Each end of a robot's two levelling rods needs a bearing housing, which makes 1,600 a year. The rod is a 30 mm square aluminium profile with a 20.3 mm bore, and its end face lies 33 mm from the pivot's axis. The pivot is a 15 mm pin with two sealed bearings, 32 mm outside and 9 wide, centred on the rod's line; a cap with four M4 screws closes them from one side. The rod carries up to about 5 kN along its length. The pivots at both ends of a rod must stay parallel and at a fixed distance.

Distance and parallelism decide the joint to the rod. A 20 mm round tenon, 32 long, enters the bore, and two 6 mm dowels cross both at 42 and 56 mm from the pivot. Their holes are reamed in the same set-up as the bearing seat, so they lie parallel to it and fix length and twist together.

I mill it from 6061 bar. Across a dowel hole the tenon keeps about 195 mm², so 5 kN gives 26 MPa. The boss is 50 across, leaving 9 mm round the bearings, which is room for the M4 threads. It is 36 wide: a 9 mm lip holds the bearings on one side, and the seat runs 27 deep from the other, with 9 mm left for the cap's spigot. The neck is 30 square, flush with the rod.

The model, in FreeCAD:

```python
"""Rod eye."""

import math
import FreeCAD as App
import Part
from FreeCAD import Vector


def polar(r, angle, about=(0, 0)):
    return about[0] + r * math.cos(math.radians(angle)), about[1] + r * math.sin(math.radians(angle))


def ring_of(count, r, start=0, about=(0, 0)):
    return [polar(r, start + 360 * k / count, about) for k in range(count)]


LEAD_IN = 0.5  # chamfer of seats, spigots and shaft ends
PITCH = {3: 0.5, 4: 0.7, 5: 0.8, 6: 1, 8: 1.25, 10: 1.5, 12: 1.75, 14: 2}

EYE_D = 50
ROD_SIDE = 30
ROD_BEARING = (15, 32, 9)
EYE_WIDTH, EYE_LIP, EYE_NECK, EYE_TENON, TENON_D = 36, 9, 33, 32, 20
TENON_PINS = [(EYE_NECK + 9, 0), (EYE_NECK + 23, 0)]  # two dowels through both walls hold an eye, and keep its bore in line with the other


def drill(d, depth, x, y, z):
    """A hole of the given depth below z, as a cylinder that starts 1 above it."""
    return Part.makeCylinder(d / 2, depth + 1, Vector(x, y, z - depth))


def eye_outline(length):
    r, side, fillet = EYE_D / 2, ROD_SIDE / 2, 6.5
    cy = side + fillet
    cx = math.sqrt((r + fillet) ** 2 - cy ** 2)
    angle = math.degrees(math.atan2(cy, cx))
    tx, ty = polar(r, angle)
    mx, my = polar(fillet, 225 + angle / 2, (cx, cy))
    edges = [
        Part.Arc(Vector(tx, ty, 0), Vector(-r, 0, 0), Vector(tx, -ty, 0)).toShape(),
        Part.Arc(Vector(tx, -ty, 0), Vector(mx, -my, 0), Vector(cx, -side, 0)).toShape(),
        Part.LineSegment(Vector(cx, -side, 0), Vector(length, -side, 0)).toShape(),
        Part.LineSegment(Vector(length, -side, 0), Vector(length, side, 0)).toShape(),
        Part.LineSegment(Vector(length, side, 0), Vector(cx, side, 0)).toShape(),
        Part.Arc(Vector(cx, side, 0), Vector(mx, my, 0), Vector(tx, ty, 0)).toShape(),
    ]
    return Part.Face(Part.Wire(edges))


neck = eye_outline(EYE_NECK)
neck.translate(Vector(0, 0, -ROD_SIDE / 2))
eye = neck.extrude(Vector(0, 0, ROD_SIDE))
eye = eye.fuse(Part.makeCylinder(EYE_D / 2, EYE_WIDTH, Vector(0, 0, -EYE_WIDTH / 2))).removeSplitter()

end = EYE_NECK + EYE_TENON
section = Part.Face(Part.makePolygon([
    Vector(EYE_NECK, 0, 0),
    Vector(end, 0, 0),
    Vector(end, TENON_D / 2 - LEAD_IN, 0),
    Vector(end - LEAD_IN, TENON_D / 2, 0),
    Vector(EYE_NECK, TENON_D / 2, 0),
    Vector(EYE_NECK, 0, 0),
]))
tenon = section.revolve(Vector(0, 0, 0), Vector(1, 0, 0), 360)
eye = eye.fuse(tenon).removeSplitter()

# bearing seat with its lead-in, and the mouth through the lip
face = EYE_WIDTH / 2
seat_d = ROD_BEARING[1]
eye = eye.cut(drill(seat_d, EYE_WIDTH - EYE_LIP, 0, 0, face))
eye = eye.cut(Part.makeCone(seat_d / 2 - LEAD_IN, seat_d / 2 + LEAD_IN, 2 * LEAD_IN, Vector(0, 0, face - 2 * LEAD_IN)))
eye = eye.cut(drill(27, EYE_LIP + 0.5, 0, 0, EYE_LIP - face))

# tapped holes for the cap
for x, y in ring_of(4, 20.3):
    eye = eye.cut(drill(4, 10, x, y, face))
    eye = eye.cut(drill(4 - PITCH[4], 10 + 3 * PITCH[4], x, y, face))

# reamed holes for the dowels
for x, y in TENON_PINS:
    eye = eye.cut(drill(6, TENON_D + 1, x, y, TENON_D / 2))

result = eye.removeSplitter()
Part.show(result)
```
